Two nested compression springs in a robot's balancer push against this piece, which passes their force to a hollow rod.

- Can: 209 mm inside; the piece moves in it without touching.
- Outer spring: 200 mm outside, 22 mm wire. Inner spring: 148 mm outside, 16 mm wire, and its end stops 10 mm short of the outer one's. Both must stay centred.
- Rod: its end is turned to 78 mm over a length of 46 mm, and is joined for life.
- Together the springs push up to 19 kN, about two thirds of it from the outer one.
- For service, two M12 screws press on the side away from the springs, 78 mm from the axis, with 1.2 kN each.
- 800 a year.

The piece is a stepped ring, welded to the rod, so I take S355, which welds without fuss, and turn it from a ring flame-cut out of 50 mm plate, about 215 mm outside and 68 mm inside, to save drilling out the middle. Stock hollow bar thick enough for the flange has too wide a bore.

Each step does one job. The flange, 205 mm across and 22 thick, carries the outer spring and runs 2 mm clear of the can all round. Next comes a 154 mm step, 10 high: it fits inside the outer spring's 156 mm with 2 mm of play, and its face is the inner spring's seat. A 114 mm spigot, 14 high, centres the inner spring in its 116 mm.

The outer spring's 12.7 kN acts about 12 mm outside the step, and bends the flange by only some 4 MPa. The back stays flat, so the two service screws can press anywhere round it.

The bore is 78.2 mm over the full 46, so the rod's turned end holds the ring square while it is welded.

The model, in FreeCAD:

```python
"""Piston."""

import FreeCAD as App
import Part
from FreeCAD import Vector

CAN_D = 219
CAN_WALL = 5
PISTON_T = 22
ROD_D = 80
OUTER_SPRING, INNER_SPRING = (200, 22, 10), (148, 16, 14)  # outer diameter, wire, active coils
SPRING_STEP, SPRING_SPIGOT = 10, 14  # at each end a step centres the outer spring, and a spigot on that step the inner one
SPRING_SEAT = [(OUTER_SPRING[0] - 2 * OUTER_SPRING[1] - 2, SPRING_STEP), (INNER_SPRING[0] - 2 * INNER_SPRING[1] - 2, SPRING_SPIGOT)]
PISTON_SEAT, PISTON_L = ROD_D - 2, SPRING_SPIGOT + SPRING_STEP + PISTON_T  # the rod's turned end locates the piston for welding

edge = 0.8  # chamfer on each outer corner
step_r, spigot_r = SPRING_SEAT[0][0] / 2, SPRING_SEAT[1][0] / 2
piston_r = (CAN_D - 2 * CAN_WALL - 4) / 2
bore_r = (PISTON_SEAT + 0.2) / 2
step_z = SPRING_SPIGOT
piston_z = SPRING_SPIGOT + SPRING_STEP

outside = [
    (spigot_r - edge, 0),
    (spigot_r, edge),
    (spigot_r, step_z),
    (step_r - edge, step_z),
    (step_r, step_z + edge),
    (step_r, piston_z),
    (piston_r - edge, piston_z),
    (piston_r, piston_z + edge),
    (piston_r, PISTON_L - edge),
    (piston_r - edge, PISTON_L),
]
inside = [
    (bore_r + edge, 0),
    (bore_r, edge),
    (bore_r, PISTON_L - edge),
    (bore_r + edge, PISTON_L),
]

points = [Vector(r, 0, z) for r, z in outside + inside[::-1]]
section = Part.Face(Part.makePolygon(points + points[:1]))
body = section.revolve(Vector(0, 0, 0), Vector(0, 0, 1), 360)

result = body
Part.show(result)
```
